This body holds a worm, its bearings and its gearmotor in a robot's arm joint, so that the drive can be meshed on a bench. Take the wheel's axis as origin: the worm lies along x at y = 46.5 mm, 27 mm across, beside a wheel of 77 mm. At the far end come a needle bearing 16 mm outside, x = -36 to -26, and a 26 mm thrust bearing up to -20.25; toward the motor a 30 mm thrust bearing from 22.75, then a 30 mm sleeve and shim up to 42. A 6 mm motor plate follows, with M3 screws 13 mm above and below the worm and 15 mm to each side. The pocket is 38.1 mm wide, spans y = 29.3 to 63.7 and ends at x = -36.2, where its corner at y = 63.7 has a radius of 7.2 mm; both walls, or in one joint the only wall, have a 16 mm hole at x = -26 and a 23 × 14 mm slot at x = 26, y = 51.5, at least 2.1 mm deep, and M4 screws enter through one wall or the other, depending on the joint, at x = -13, 0 and 13, y = 59. Peak thrust is 4.4 kN, but 2.2 kN in the joint with only one wall; 180 a year.

All bearing seats must share one axis, so they are bored from the motor's end in a single set-up: 30.03 mm, then 28 mm past the worm, then 15.99 mm for the pressed needle bearing. The step at x = -26 backs the far thrust bearing.

The body is milled from 6061, 78 × 34 × 38 mm, or 42 mm wide over its spigots. A 39 mm radius clears the wheel by 0.5 mm, and a window opens the worm to it.

Each side has a round spigot of 15.97 mm, 2 mm high, which passes the thrust to the wall. At the peak it bears 2,200 N / (16 × 2 mm) = 69 MPa. At the other end a flat-sided tenon, 22 × 13.92 mm, fits its slot closely across the worm and has 1 mm of freedom along it. It holds the centre distance, while the spacing of the two seats needs no close tolerance.

M4 threads on both sides and four M3 threads at the end take the neighbours' screws.

CAD program (CadQuery, mm):

```python
"""Worm cradle."""

import cadquery as cq

PITCH = {2: 0.4, 3: 0.5, 4: 0.7, 5: 0.8, 6: 1, 8: 1.25}
TIGHT = 0.03
LEAD_IN = 0.5  # chamfer at the mouth of a seat
BOTH = (1, -1)


def seat_for(bearing):
    """The N7 bore for a bearing of (bore, outside, width); small ones have less play to spare."""
    return round(bearing[1] - (0.02 if bearing[1] > 25 else 0.01), 2)


ELBOW_MOTOR = (32, 112, 16, 26, 4, 3)
WORM_MODULE = 3
WORM_TEETH = 24
WORM_PD = 21
WORM_Y = (WORM_MODULE * WORM_TEETH + WORM_PD) / 2
WHEEL_ROOM = 39
FAR_NEEDLES, FAR_THRUST, FAR_SHOULDER = (12, 16, 10), (12, 26, 5.75), -20.25  # HK1210; AXK1226 between an LS and an AS washer
SMALL_END = {"shoulder": 22.75, "thrust": (17, 30, 5.75), "sleeve": 13, "shim": (22, 30, 0.5)}  # AXK1730
MOTOR_FACE = 48
CRADLE_STOP = FAR_SHOULDER - FAR_THRUST[2]
CRADLE_FROM = CRADLE_STOP - FAR_NEEDLES[2]
SMALL_CRADLE = (34, 38)
CRADLE_SCREWS = [(x, WORM_Y + 12.5) for x in (-13, 0, 13)]
CRADLE_SPIGOTS, SPIGOT_D, SPIGOT_H = [(s * 26, WORM_Y + 5) for s in BOTH], 16, 2
TENON_SLOT = (23, 14)
TENON_PLAY = (1, 0.08)
CRADLE_WINDOW = (-23.5, 27.5)  # its square ends leave no feather edge between the worm's bore and the wheel's room


def tap(body, face, points, thread, depth):
    """A blind thread, with the tap drill's run-out below it."""
    pitch = PITCH[thread]
    return body.copyWorkplane(face).pushPoints(points).cboreHole(thread - pitch, thread, depth, depth + 2 * pitch)


WORM_TIP = WORM_PD + 2 * WORM_MODULE


def sleeve_from(near_end):
    return near_end["shoulder"] + near_end["thrust"][2]


def cradle_to(near_end):
    return sleeve_from(near_end) + near_end["sleeve"] + near_end["shim"][2]


def cradle_corners(size):
    return [(WORM_Y + s * (size[0] / 2 - 4), t * (size[1] / 2 - 4)) for s in BOTH for t in BOTH]


size = SMALL_CRADLE
near_end = SMALL_END
motor = ELBOW_MOTOR

(high, wide), end, seat = size, cradle_to(near_end), near_end["thrust"][1] + TIGHT

body = (
    cq.Workplane("XY")
    .box(end - CRADLE_FROM, high, wide)
    .edges("|Z and <X and >Y")
    .fillet(7)
    .translate(((CRADLE_FROM + end) / 2, WORM_Y, 0))
)
wheel_room = cq.Workplane("XY").circle(WHEEL_ROOM).extrude(wide, both=True)
window = (
    cq.Workplane("XY")
    .box(CRADLE_WINDOW[1] - CRADLE_WINDOW[0], WHEEL_ROOM + 0.2, wide)
    .edges("|Z")
    .fillet(6.2)
    .translate((sum(CRADLE_WINDOW) / 2, (WHEEL_ROOM + 0.2) / 2, 0))
)
body = body.cut(wheel_room).cut(window)

# A tenon and a round spigot: the seats' outlines, less their play
tenon = (
    cq.Workplane("XY")
    .pushPoints(CRADLE_SPIGOTS[::2])
    .slot2D(TENON_SLOT[0] - TENON_PLAY[0], TENON_SLOT[1] - TENON_PLAY[1])
    .extrude(wide / 2 + SPIGOT_H, both=True)
)
spigot = (
    cq.Workplane("XY")
    .pushPoints(CRADLE_SPIGOTS[1::2])
    .circle((SPIGOT_D - TIGHT) / 2)
    .extrude(wide / 2 + SPIGOT_H, both=True)
)
body = body.union(tenon).union(spigot)

mouth = cq.Workplane("YZ", origin=(end, 0, 0))
far_face = cq.Workplane("ZY", origin=(CRADLE_FROM, WORM_Y, 0))
far_seat = seat_for(FAR_NEEDLES)
body = (
    body.copyWorkplane(mouth)
    .pushPoints([(WORM_Y, 0)])
    .cskHole(seat, seat + 2 * LEAD_IN, 90, end - near_end["shoulder"] + 1)
    .copyWorkplane(mouth)
    .pushPoints([(WORM_Y, 0)])
    .hole(WORM_TIP + 1, end - CRADLE_STOP)
    .copyWorkplane(far_face)
    .pushPoints([(0, 0)])
    .cskHole(far_seat, far_seat + 2 * LEAD_IN, 90, end - CRADLE_FROM)
)

body = tap(body, mouth, cradle_corners(size), motor[5], 4 * motor[5] - (MOTOR_FACE - end) + 1)
body = tap(body, cq.Workplane("XY", origin=(0, 0, wide / 2)), CRADLE_SCREWS, 4, 7.2)
body = tap(body, cq.Workplane("YX", origin=(0, 0, -wide / 2)), [(y, x) for x, y in CRADLE_SCREWS], 4, 7.2)

result = body
```
